The control box of a pipe welder is open on one side, 53 mm wide and over its full height of 100 mm, with no rim above or below. This part closes it flush, lying 1 mm deep in the opening, and carries the controls. Datum: centre of the opening, z up.

Behind the top and bottom edges are 12 mm ledges with M3 nuts at 15 mm to each side, z ±44, for countersunk screws with 6.3 mm heads. To be mounted: a thermostat, 38 wide × 30 high, with a 6 mm spindle at its centre and two M4 threads 28 mm apart across it; its 51 mm knob; and two lamps with M10 threads, 13 mm lenses and nuts 13 mm across flats. An earth tab with a 10 × 10 mm foot is welded inside. The part comes off for service. It gets warm but carries no load beyond the fingers. 50,000 a year.

Flush in a 1 mm recess means 1 mm sheet: a flat DC01 blank of 52 × 100 mm, with 0.5 mm free at each side, pierced and blanked in a progressive die.

The knob is nearly as wide as the cover, so it sits on the centreline. Its height is squeezed from below: at z −17.5 the thermostat clears the lower ledge by 5.5 mm, and the knob clears the screw heads by about 2 mm. The spindle gets a 10 mm hole, and the M4 screws get 4.5 mm holes that the knob hides.

The lamps go above, in 10.2 mm holes 22 mm apart at z 24.5. There the nuts leave room for a socket between them and stay clear of the upper ledge. The band between lamps and thermostat is left plain for the earth tab.

Sheet this thin takes a countersink of only 5 mm, so the 6.3 mm heads stand 0.8 mm proud. I accept that in exchange for screws that centre the cover.

The part in build123d (millimetres):

```python
"""Cover, drawn lying down: y is the brief's z, and z points out of the box, from the cover's back face at z = 0."""

from build123d import *

SIDES = (-1, 1)
T, BEND_R = 1, 0.5  # thickness, and radius of the blank's corners
M4_CLEAR = 4.5
BOX_H = 100
COVER_L = 52
COVER_SCREW_X, COVER_SCREW_Z = 15, 44
CSK_HOLE = 3.8
CSK_D = 5
LAMP_X, LAMP_Z, LAMP_HOLE = 11, 24.5, 10.2
DIAL_Z, SPINDLE_HOLE = -17.5, 10
STAT_SPAN = 28
COVER_SCREWS = [(a * COVER_SCREW_X, b * COVER_SCREW_Z) for a in SIDES for b in SIDES]
COVER_HOLES = [(0, DIAL_Z, SPINDLE_HOLE), *[(s * STAT_SPAN / 2, DIAL_Z, M4_CLEAR) for s in SIDES], *[(s * LAMP_X, LAMP_Z, LAMP_HOLE) for s in SIDES]]

with BuildPart() as cover:
    with BuildSketch():
        RectangleRounded(COVER_L, BOX_H, BEND_R)
        for x, y, d in COVER_HOLES:
            with Locations((x, y)):
                Circle(d / 2, mode=Mode.SUBTRACT)
    extrude(amount=T)
    with Locations(*[(x, y, T) for x, y in COVER_SCREWS]):
        CounterSinkHole(CSK_HOLE / 2, CSK_D / 2, counter_sink_angle=90)

result = cover.part
```
